- Brings one of nine places into the light beam of a spectrophotometer: six glasses, two open, one dark.
- Beam: 28 mm from the wheel's axis, at most 6.4 mm wide where it crosses the wheel.
- Glasses: 10 mm diameter, 2 mm thick, cemented in.
- Drive: stepper with a 5 mm flatted shaft and 1.8 degree full steps; the wheel is held by an M3 set screw on the flat.
- Home sensor: sees a 2 mm pin, pressed in 17 mm from the axis.
- Room along the axis: 22 mm between two housings, shared with the sensor.
- Stray light must be low. No load but its own inertia.
- Needed: 1,000 a year.

A disc with a hub is lathe work, so I turn it from aluminium bar, with the bore in the same chucking as the rim. The windows are then milled, and black anodising cuts reflections.

Nine places lie 40 degrees apart, which is 22.2 motor steps. The nearest full step misses by at most half a step, 0.44 mm at the beam. Windows of 8 mm leave 0.8 mm round the beam, so full steps are enough. The dark place is simply left undrilled.

The disc is 70 mm across and 3 mm thick. Six windows have a 10.05 mm seat, 2 mm deep, so each glass lies flush on a 1 mm ledge, with 2 mm of rim outside it. The hub is 14 mm across and 9 mm long, enough for the set screw's thread, and the bore is 5.02 mm to slide onto the shaft.

CAD program (FreeCAD, mm):

```python
"""Filter wheel. Six glasses, two open places and a dark one."""

import FreeCAD as App
import Part
from FreeCAD import Vector
from math import cos, radians, sin

DOWN = Vector(0, 0, -1)
pin_d = 2  # the home sensor's pin
shaft_bore = 5.02
wheel_r = 28
wheel_places = 9
wheel_flag = 17
wheel_d, wheel_t, hub_d, hub_h = 70, 3, 14, 9

wheel_windows = [
    Vector(wheel_r * cos(radians(360 / wheel_places * k)), wheel_r * sin(radians(360 / wheel_places * k)), wheel_t)
    for k in range(wheel_places - 1)
]

wheel = Part.makeCylinder(wheel_d / 2, wheel_t)
hub = Part.makeCylinder(hub_d / 2, hub_h, Vector(0, 0, wheel_t))
part = wheel.fuse(hub).removeSplitter()

holes = [Part.makeCylinder(shaft_bore / 2, wheel_t + hub_h)]
holes += [Part.makeCylinder(8 / 2, wheel_t, p, DOWN) for p in wheel_windows]
holes += [Part.makeCylinder(10.05 / 2, 2, p, DOWN) for p in wheel_windows[:6]]
holes.append(Part.makeCylinder(pin_d / 2, wheel_t, Vector(-wheel_flag, 0, 0)))
holes.append(Part.makeCylinder(3 / 2, hub_d, Vector(0, 0, 8), Vector(1, 0, 0)))
for hole in holes:
    part = part.cut(hole)

result = part.removeSplitter()
Part.show(result)
```
